We need the lower cover of a small servo, 100,000 a year. It closes the case, takes the threads of the case screws and supports the circuit board.

Datum: centre of the servo's underside, z up, x toward the motor. The section above is 31 x 16 mm and meets the cover at z = 9.2. It has a locating rebate 0.9 mm deep, whose wall stands 0.85 mm in from the outside. The rebate is left uncut within 1.85 mm of each case screw's axis in x and y. Four 1.4 mm thread-forming screws come down at x ±13.85, y ±6.35, with their tips at z = 5. The board is 27.4 x 12.6 mm with its corners cut off by 2.6 mm, and its underside is at z = 2.6. Legs touch it from above at x = -7.5, y ±5.9. Motor tabs, soldered to it at x = 7.55, reach down to z = 1.9. At the -x end a rubber strain relief needs an opening 5.6 mm wide and 2.8 mm deep from the rim.

Stay above z = -2. It must survive a 1 m drop.

The cover is a plain open box, so I mould it in PA6-GF30, parted at the rim. Glass-filled nylon takes formed threads and is tough enough to try in the drop test.

The floor is 1 mm thick, which leaves 0.9 mm under the motor's tabs, and the walls are 1.5 mm. Four posts of 1.6 mm radius have pilot holes of 1.1 mm at the bottom, opening slightly toward the rim. They run down to z = 4, so each screw has 4.2 mm in the post and 1 mm to spare below its tip.

Two ledges at x = -7.5 touch the board's underside opposite the legs and hold it between them. Two more at x = 10 stop 0.2 mm short, because the motor's solder joints already hold that end; they catch the board only in a knock.

A tongue 0.8 mm high locates the cover with 0.05 mm of play. It is left off the lead end, where the strain relief's notch cuts the wall.

The model, in CadQuery:

```python
"""Bottom case."""

import math
import cadquery as cq

CASE_L, CASE_W, CASE_R = 31, 16, 1.5
SEAM_LOW = 9.2
DRAFT, SHUT_OFF = 0.6, 3
EDGE_R = 0.6
SCREWS = (27.7, 12.7)
WALL = 1.5
FLOOR_Z = 1.0
INSIDE_R = 0.35
DECK_Z, DECK_T = 18.7, 1.1
TONGUE_H = 0.8
TONGUE_IN = 0.9
PILOT_D = 1.1
PILOT_Z = 4
POST_R = 1.6
NOTCH_W, NOTCH_H = 5.6, 2.8  # for the strain relief
LEDGE_X, LEDGE_L, LEDGE_T, LEDGE_GAP = 10, 1.1, 1.1, 0.2  # two ledges here catch the board in a knock; two at OUT_X hold it against the legs above
MOUTH = 0.2
OUT_X = -7.5
MOTOR_L = 14.2
MOTOR_Z = DECK_Z - DECK_T
BOARD_T = 0.8
BOARD_Z = MOTOR_Z - MOTOR_L  # its upper face, against the motor
UP = (True, True, False)


def level(z):
    return cq.Workplane("XY", origin=(0, 0, z))


def lean(height, angle=DRAFT):
    """How far a drafted wall leans over that height."""
    return abs(height) * math.tan(math.radians(angle))


def post(at, radius, root_z, end_z, angle=DRAFT):
    """A drafted round boss or core pin with that radius at its end, thicker toward its root."""
    height = end_z - root_z
    return cq.Workplane(
        obj=cq.Solid.makeCone(
            radius + lean(height, angle), radius, abs(height), cq.Vector(*at, root_z), cq.Vector(0, 0, height)
        )
    )


SCREW_PLACES = [(sx * SCREWS[0] / 2, sy * SCREWS[1] / 2) for sx in (-1, 1) for sy in (-1, 1)]

tongue_outline = (
    cq.Sketch()
    .rect(CASE_L - 2 * TONGUE_IN, CASE_W - 2 * TONGUE_IN)
    .push(SCREW_PLACES)
    .rect(2 * (POST_R + 0.3), 2 * (POST_R + 0.3), mode="s")
    .reset()
)

inner_l, inner_w = CASE_L - 2 * WALL, CASE_W - 2 * WALL
case_outline = cq.Sketch().rect(CASE_L, CASE_W).vertices().fillet(CASE_R).reset()
case = (
    level(SEAM_LOW)
    .workplane(invert=True)
    .placeSketch(case_outline)
    .extrude(SEAM_LOW, taper=DRAFT)
    .faces("<Z")
    .edges()
    .fillet(EDGE_R)
)
tongue = level(SEAM_LOW).placeSketch(tongue_outline).extrude(TONGUE_H).faces(">Z").edges().chamfer(MOUTH)
case = case.union(tongue)

# Room with four screw posts and four ledges for the board
room = (
    level(SEAM_LOW)
    .workplane(invert=True)
    .rect(inner_l, inner_w)
    .extrude(SEAM_LOW - FLOOR_Z, taper=DRAFT)
    .faces("<Z")
    .edges()
    .fillet(INSIDE_R)
    .union(level(SEAM_LOW).box(inner_l, inner_w, TONGUE_H, centered=UP))
)
for at in SCREW_PLACES:
    room = room.cut(post(at, POST_R, FLOOR_Z, SEAM_LOW))
for x, gap in ((OUT_X, 0), (LEDGE_X, LEDGE_GAP)):
    room = room.cut(
        level(FLOOR_Z)
        .pushPoints([(x, -inner_w / 2), (x, inner_w / 2)])
        .box(LEDGE_T, 2 * LEDGE_L, BOARD_Z - BOARD_T - gap - FLOOR_Z, centered=UP)
    )
case = case.cut(room)
for at in SCREW_PLACES:
    case = case.cut(post(at, PILOT_D / 2, SEAM_LOW, PILOT_Z))

# Notch for the strain relief; the tongue stops short of it
notch_foot = NOTCH_W / 2 - lean(NOTCH_H, SHUT_OFF)
notch = (
    cq.Workplane("YZ", origin=(-CASE_L / 2, 0, SEAM_LOW))
    .polyline([(-NOTCH_W / 2, 0), (-notch_foot, -NOTCH_H), (notch_foot, -NOTCH_H), (NOTCH_W / 2, 0)])
    .close()
    .extrude(2 * WALL)
)
case = case.cut(notch).cut(
    level(SEAM_LOW).center(-CASE_L / 2, 0).box(2 * WALL + 0.2, CASE_W, TONGUE_H, centered=UP)
)

result = case
```
